Design the closure for the top of a robot's central cable pipe. Dust and splash must not fall down the pipe, but the harness has to come up through it and keep moving.

The closure sits in a Ø104 hole in the turret's deck. With the deck's top as zero, the hole is 5 mm deep, and a shaft seal wider than the hole lies directly below. Inside the seal, the pipe's liner ends 1 mm below the hole; it stands still while the deck turns. Above the deck 4 mm is free; a branch of the harness crosses there. The harness is a loose bundle of wires about Ø28. It passes 5 mm forward and 12 mm to the right of the hole's centre, turns up to 105° each way in the closure, and swells as it twists. The harness is already in place when this part goes in, and it can't be pulled back out. Need: 400 a year.

Since the harness can't be threaded through, the grommet is slit from its bore to its rim and put round the wires from the side. It is closed-cell foam, 6 mm thick and Ø106 in the Ø104 hole. The squeeze of 1 mm all round closes the slit, and glue holds the rim. The foam's underside is set flush with the hole's lower edge, 1 mm clear of the liner, so its top stands 1 mm above the deck and 3 mm below the branch.

The bore lies where the harness runs, 5 mm forward and 12 mm to the right, so the foam doesn't push the wires sideways. At Ø26 it is 2 mm under the bundle and touches it all round. A plain hole would grip the bundle as it turns and swells. Five more cuts therefore run out from the bore to a Ø44 circle, and with the slit they leave six soft lips 9 mm long that bend out of the way.

The cuts are only 0.25 mm wide, which a laser makes in foam sheet in the same pass as the outline.

The part in CadQuery (millimetres):

```python
"""Deck grommet. Closed-cell foam, drawn free. It shuts the top of the central cable pipe, and the deck's bore closes its slit. Six soft lips wipe the harness and let it twist and swell.
The origin is on the hole's axis at the foam's underside, 5 mm below the deck's top; x points forward, y to the left and z up."""

import cadquery as cq

DECK_HOLE, DECK_GROMMET = 104, (26, 44, 0.25, (5, -12))  # the grommet's bore, the root circle of its lips, its slits, and the bore's place, where the harness passes
FOAM = 6

bore, lips, slit, centre = DECK_GROMMET
part = (
    cq.Workplane("XY")
    .circle(DECK_HOLE / 2 + 1)
    .pushPoints([centre])
    .circle(bore / 2)
    .extrude(FOAM)
)
part = part.cut(
    cq.Workplane("XY")
    .center(centre[0] - DECK_HOLE / 2, centre[1])
    .rect(DECK_HOLE, slit)
    .extrude(FOAM)
)
for angle in (0, 120, 240):
    part = part.cut(
        cq.Workplane("XY")
        .transformed(offset=(*centre, 0), rotate=(0, 0, angle))
        .rect(lips, slit)
        .extrude(FOAM)
    )

result = part
```
